To lift empty pallets, a gripper has swinging hook arms in pairs, and each pair shares this shaft. Its middle runs in two bronze bushes of 25.06 mm bore, 12.8 mm long, whose outer ends are 275.6 mm apart. A vane drive with a 25 mm hollow hub sits between them and turns the shaft through 120 degrees with 20 N m. Its key is 8 x 5 x 20 mm, centred 70 mm from the shaft's middle. A hub with a 19.94 mm bore grips each of the last 52 mm, with a 6 x 6 x 18 mm key 25 mm from the end. The hubs' outer faces are 500 mm apart. Each arm pulls down with 200 N just beyond its hub. Dusty hall; 100 shafts a year.

Both arms must swing as one, so a single shaft runs right through, with its three keyways in one line.

It starts as bright C45 bar of 25 mm. The bar's own surface serves the bushes and the drive, and only the ends are turned and ground to 20 mm. The thick part is 276 mm long and just covers both bushes. Each hub slides over a thinner end and meets its tight fit only over the last 52 mm.

The load is light. At a bush, 200 N on a lever of about 125 mm gives 25 N m, or 16 MPa in the 25 mm section, and in the 20 mm ends it stays near 30 MPa. The drive's keyway is a shallow one, 3.1 mm deep. The shaft is blackened against rust.

The model, in CadQuery:

```python
"""Hook shaft. It stands on one end at z = 0, so its middle is at z = 250."""

import cadquery as cq

LEAD_IN = 0.5
KEY_6, KEY_8 = (6, 6, 18, 3.5), (8, 5, 20, 3.1)  # DIN 6885 A: width, height, length, sunk
HOOK_SHAFT = [(20, 112), (25, 388), (20, 500)]  # steps (diameter, up to z) from z = 0
KEYWAYS = [(KEY_6, 20, 25), (KEY_8, 25, 320), (KEY_6, 20, 475)]  # key, shaft diameter, middle


def keyway(key, d, z):
    """The seat of a parallel key on the +x side of a shaft, its middle at z."""
    width, height, length, sunk = key
    return cq.Workplane("YZ", origin=(d / 2 - sunk, 0, z)).slot2D(length, width, 90).extrude(height)


shaft = cq.Workplane("XY")
z0 = 0
for d, z in HOOK_SHAFT:
    shaft = shaft.union(cq.Workplane("XY", origin=(0, 0, z0)).circle(d / 2).extrude(z - z0))
    z0 = z

# a lead-in at both ends
shaft = shaft.faces("<Z or >Z").edges().chamfer(LEAD_IN)

for seat in KEYWAYS:
    shaft = shaft.cut(keyway(*seat))

result = shaft
```
